One housing for both drives of a two-wheeled cat robot. Origin midway between the wheels on their axis; z along it, x back, y up. I give one side; the other is the same, turned 180° about y.

Motor, 12 mm along x, 10 high, 15 long: centre (6.8,17.5), front at z=2.5, shaft outward, 4 mm boss. Gear pins, 1.5x10: at (11.27,9.45) from z=1.6 and at (9.6,0) from z=3.2. Their gears, 15 mm across, start at z=4.1 and 6.7. The 2 mm axle starts at z=0.4 and carries a third such gear. A separate 1.5 mm cover closes each side and holds the outer bearing; the tyre's inner face is at z=14.6. The cradle's underside is at y=24.5, with screws at x=±16.3, z=0, and 1.75 mm locating holes at (x,z)=(11,10) and (-11,-10). A hand's load lifts each cover with 66 N. Keep hair out. 30,000 yearly.

Holding both drives in one piece keeps all the shafts in line, so I mould a single ABS case, open at both sides around a 1.5 mm middle web. Each half of the mould forms one side's gear room and the pocket for the opposite motor.

The case ends at z=±12.7. With a 1.5 mm cover, that leaves 0.4 mm to the tyre. Walls are 1.1 to 1.3 mm and follow the gears, with a room of 7.9 mm radius at the mouth for gears of 7.5.

The gear pins stand in blind holes, so they can't work through into the other side. The axles' inner ends run in the web's boss.

On top, six pads at y=24.5 bear on the cradle and two pegs place it; one slide forms them all. Each cover sits on two 1.6 mm pegs and is held by two screws. If the pegs alone take 66 N, they see 16 MPa in shear on average, but they don't share it evenly. The lift acts at x=0, so the peg at x=2.4 takes 66 x 10/12.4 = 53 N, or 26 MPa, and ABS shears at about 25. As drawn, that peg is too thin: it must become 2.4 mm, in a 2.5 mm hole in the cover, before the mould is cut. That brings it down to 12 MPa. ABS stands that, but it's the first place I'd inspect after a load test.

The model, in build123d:

```python
"""Gearbox case."""

from functools import cache
from math import acos, copysign, degrees, radians, tan
from build123d import *

PLAY, TAPER = 0.1, 0.6
PILOT_D = 1.6
BOSS_D = 4.4
PILOT_DEPTH = 7.4
PEG_D = 1.6
AXLE_D = 2
MODULE = 0.4
PINION_TEETH = 10
SMALL_TEETH = 12
WHEEL_TEETH = 36
FIRST_Z = 4.1
SECOND_Z = 6.7
END_PLAY = 0.15
GEAR_PIN_D = 1.5
MOTOR_D = 12
MOTOR_FLATS = 10
MOTOR_Z = 2.5
CASE_Z = 12.7
CASE_T = 1.2
CASE_R = 9.1
CASE_TOP = 24
COVER_SCREWS, COVER_PEGS, CASE_BOSS_X = [(-17.3, 8.2), (11.6, 20.8)], [(-10, -6.6), (2.4, 21.5)], 16.3
CASE_PAD_X, CASE_PAD_Z, CASE_SEAT = 11, 10, CASE_TOP + 0.5
STAGE = MODULE * (SMALL_TEETH + WHEEL_TEETH) / 2
FIRST_ANGLE, MOTOR_ANGLE = 80, 119
SECOND_AT = Vector(STAGE, 0)
FIRST_AT = SECOND_AT + Vector(STAGE, 0).rotate(Axis.Z, FIRST_ANGLE)
MOTOR_AT = FIRST_AT + Vector(MODULE * (PINION_TEETH + WHEEL_TEETH) / 2, 0).rotate(Axis.Z, MOTOR_ANGLE)
GEAR_PINS = [(FIRST_AT, 1.6), (SECOND_AT, 3.2)]  # each stands in a blind hole here, and a blind hole in the cover shuts it in
UP = (Align.CENTER, Align.CENTER, Align.MIN)
CUT, KEEP = Mode.SUBTRACT, Mode.INTERSECT


def rod(d, z0, z1, mode=Mode.ADD):
    with Locations((0, 0, min(z0, z1))):
        Cylinder(d / 2, abs(z1 - z0), align=UP, mode=mode)


def post(d, root, tip, mode=Mode.ADD, draft=TAPER):
    """A drafted boss or cored hole, d across at its tip."""
    h = abs(tip - root)
    with Locations(Location((0, 0, root), (0 if tip > root else 180, 0, 0))):
        Cone(d / 2 + h * tan(radians(draft)), d / 2, h, align=UP, mode=mode)


def drafted(sketch, root, tip, mode=Mode.ADD, draft=TAPER):
    """An outline that lies at root, raised to tip with draft."""
    base = Plane.XY.offset(root) * sketch.face()
    extrude(base if (base.normal_at().Z > 0) == (tip > root) else -base, abs(tip - root), taper=draft, mode=mode)


def lead_in(d, mouth, way, size=0.3):
    """The chamfer at the mouth of a hole that runs up (way 1) or down (-1)."""
    post(d - 0.1, mouth, mouth + way * (size + 0.05), CUT, 45)


def pilot(mouth, way, depth=PILOT_DEPTH):
    post(PILOT_D - 2 * depth * tan(radians(TAPER)), mouth, mouth + way * depth, CUT)
    lead_in(PILOT_D, mouth, way)


def peg(d, root, length=1):
    """A locating peg with a lead-in; it points down if its length is negative."""
    rod(d, root, root + length)
    post(d - 0.6, root + length, root + length + copysign(0.3, length), draft=45)


@cache
def case_outline(inset=0.0):
    corner = 4.2
    centres = [(SECOND_AT, CASE_R), (FIRST_AT, CASE_R), (Vector(CASE_BOSS_X - 0.9, CASE_TOP - corner), corner)]
    centres += [(Vector(-c.X, c.Y), r) for c, r in reversed(centres)]
    with BuildSketch() as outline:
        with BuildLine():
            ways = []
            for (a, ra), (b, rb) in zip(centres, centres[1:] + centres[:1]):
                ways.append((b - a).normalized().rotate(Axis.Z, -degrees(acos((ra - rb) / (b - a).length))))
                Line(a + ways[-1] * (ra - inset), b + ways[-1] * (rb - inset))
            for k, (c, r) in enumerate(centres):
                ThreePointArc(*[c + way.normalized() * (r - inset) for way in (ways[k - 1], ways[k - 1] + ways[k], ways[k])])
        make_face()
    return outline.sketch


def motor_outline(grow, at=(0, 0)):
    with BuildSketch() as outline:
        with Locations(at):
            Circle(MOTOR_D / 2 + grow)
            Rectangle(2 * MOTOR_D, MOTOR_FLATS + 2 * grow, mode=KEEP)
    return outline.sketch


@cache
def gear_room():
    """One side of the gearbox: its own gears, and the can of the other side's motor."""
    other, web = Vector(-MOTOR_AT.X, MOTOR_AT.Y), CASE_T / 2 + 0.15
    with BuildPart() as room:
        drafted(case_outline(CASE_T), CASE_Z, web)
        drafted(motor_outline(CASE_T + 0.1, MOTOR_AT), web, MOTOR_Z + CASE_T, CUT)
        drafted(motor_outline(CASE_T + 0.2, other), web, CASE_Z - 4, CUT)
        with Locations(Rot(-90, 0, 0)):
            with GridLocations(2 * CASE_BOSS_X, 0, 2, 1):
                rod(BOSS_D, CASE_TOP - PILOT_DEPTH - CASE_T, CASE_TOP, CUT)
        post(BOSS_D, web, FIRST_Z - END_PLAY, CUT)
        for at, top in ((FIRST_AT, FIRST_Z), (SECOND_AT, SECOND_Z)):
            with Locations(at):
                post(3.5, web, top - END_PLAY, CUT)
        with Locations(*COVER_SCREWS):
            post(BOSS_D - 0.2, web, CASE_Z, CUT)
        with Locations(*COVER_PEGS):
            post(3.2, web, CASE_Z, CUT)
        drafted(motor_outline(0.22, other), CASE_Z, -MOTOR_Z)
    return room.part


sides = (Rot(0, 0, 0), Rot(0, 180, 0))
with BuildPart() as case:
    for side in (-1, 1):
        drafted(case_outline(), 0, side * CASE_Z)
    with Locations(Rot(-90, 0, 0)):  # six level pads bear on the cradle, and two pegs place it
        with GridLocations(2 * CASE_PAD_X, 2 * CASE_PAD_Z, 2, 2):
            rod(BOSS_D - 0.4, CASE_TOP - CASE_T / 2, CASE_SEAT)
        with GridLocations(2 * CASE_BOSS_X, 0, 2, 1):
            rod(BOSS_D, CASE_TOP - 2, CASE_SEAT)
        with Locations((CASE_PAD_X, -CASE_PAD_Z), (-CASE_PAD_X, CASE_PAD_Z)):
            peg(PEG_D, CASE_SEAT)
    with Locations(*sides):
        add(gear_room(), mode=CUT)
        post(AXLE_D + PLAY / 2, FIRST_Z, 0, CUT)
        lead_in(AXLE_D + PLAY, FIRST_Z - END_PLAY, -1)
        with Locations(MOTOR_AT):
            rod(4 + PLAY, MOTOR_Z, MOTOR_Z + CASE_T, CUT)
        for (at, foot), top in zip(GEAR_PINS, (FIRST_Z, SECOND_Z)):
            with Locations(at):
                rod(GEAR_PIN_D + 0.02, top, foot, CUT)
                lead_in(GEAR_PIN_D + 0.05, top - END_PLAY, -1, 0.15)
        with Locations(*COVER_SCREWS):
            pilot(CASE_Z, -1)
        with Locations(*COVER_PEGS):
            peg(PEG_D, CASE_Z)
    with Locations(Rot(-90, 0, 0)):
        with GridLocations(2 * CASE_BOSS_X, 0, 2, 1):
            pilot(CASE_SEAT, -1)

result = case.part
```
